A soft rubber one-way valve sits on the inlet neck inside a pool cleaner's debris basket. Something has to keep its cuff on the neck.

Measured from the neck's top edge, downward:
- the neck is a rounded rectangle, 159.5 × 31.5 mm outside at the top with corners of about 11 mm, growing by 1° a side, 24 mm tall;
- the valve's cuff is 1.25 mm thick and covers the neck down to 9.9 mm;
- above the neck the valve narrows to its lips, so the part can pass over it from above.

The cuff should be squeezed by about a fifth. While the pump draws, a slight leak at this joint only enters the same basket. When water runs back, a leak lets some dirt out through the inlet, which the valve is there to prevent. The part is pushed on by hand at assembly, stays on for life, and must not cut the rubber. Chlorinated water. 60,000 a year.

A plain ring pushed down over the cuff needs no screws, and polypropylene stands up to the water. The ring is 7 mm tall and sits from 1.9 to 8.9 mm below the neck's edge, wholly on the cuff.

Its bore is 161.8 × 33.8 mm at the lower end and narrows upward by 1° a side, as the neck does. The space left for the rubber is therefore 0.98 mm over the upper 6 mm; the lead-in takes the lowest 1 mm. Against a 1.25 mm cuff that is a squeeze of 22 %. A steep lead-in at the lower edge gathers the rubber as the ring goes down, so that it isn't cut or rolled up.

The wall is 2.5 mm. That is stiff round the ends, where the ring gets its grip, but the long straight sides, 138 mm each, will bow outward and give up nearly all their squeeze: about 0.003 N on each millimetre is enough to bow them by the 0.27 mm in question, and the rubber pushes with some newtons. Along them the squeeze of a fifth is missed. A leak there stays in the basket while the pump draws, and water that runs back presses the cuff against the neck, but neither makes up for the squeeze. A thicker ring wouldn't bring it back, since the neck's own 2.2 mm wall bends inward by as much under some 0.2 N on each millimetre.

So the joint must change: the valve is to be moulded onto the polypropylene neck, in a thermoplastic vulcanisate (EPDM in polypropylene) of a grade that bonds to it. The valve's inside must then be no wider than the neck's bore, so that the core draws out downward. That leaves no gap to squeeze shut, and no ring. If the ring is kept as drawn, how much dirt still gets out that way, and whether the ring stays on for life, is to be tested.

The model, in CadQuery:

```python
"""Valve collar. Holds the valve's cuff on the inlet neck. Z points up; the neck's top edge lies at Z = 57.9."""

import cadquery as cq

WALL = 2.5
DRAFT = 1.0
INTAKE = (150, 22, -8)  # length, width, place along Y
INTAKE_R = 6
BASKET_Z0 = 34
NECK_H = 24


def prism(z0, z1, draft=DRAFT, inset=0):
    """The intake's outline, moved inward by inset at z0, drawn to z1 and narrowing by the draft."""
    outline = (
        cq.Sketch()
        .rect(INTAKE[0] - 2 * inset, INTAKE[1] - 2 * inset)
        .vertices()
        .fillet(INTAKE_R - inset)
    )
    return (
        cq.Workplane("XY", origin=(0, INTAKE[2], z0))
        .placeSketch(outline)
        .extrude(z1 - z0, taper=draft)
    )


NECK_INSET = -WALL - 0.5  # the neck's bore lies 3 outside the intake's outline at its foot

foot, bore_inset = BASKET_Z0 + NECK_H - 9, NECK_INSET - 2.9
collar = (
    prism(foot, foot + 7, inset=bore_inset - WALL)
    .cut(prism(foot - 0.1, foot + 8, inset=bore_inset))
    .cut(prism(foot - 0.1, foot + 1.5, 30, bore_inset - 0.6))
)

result = collar
```
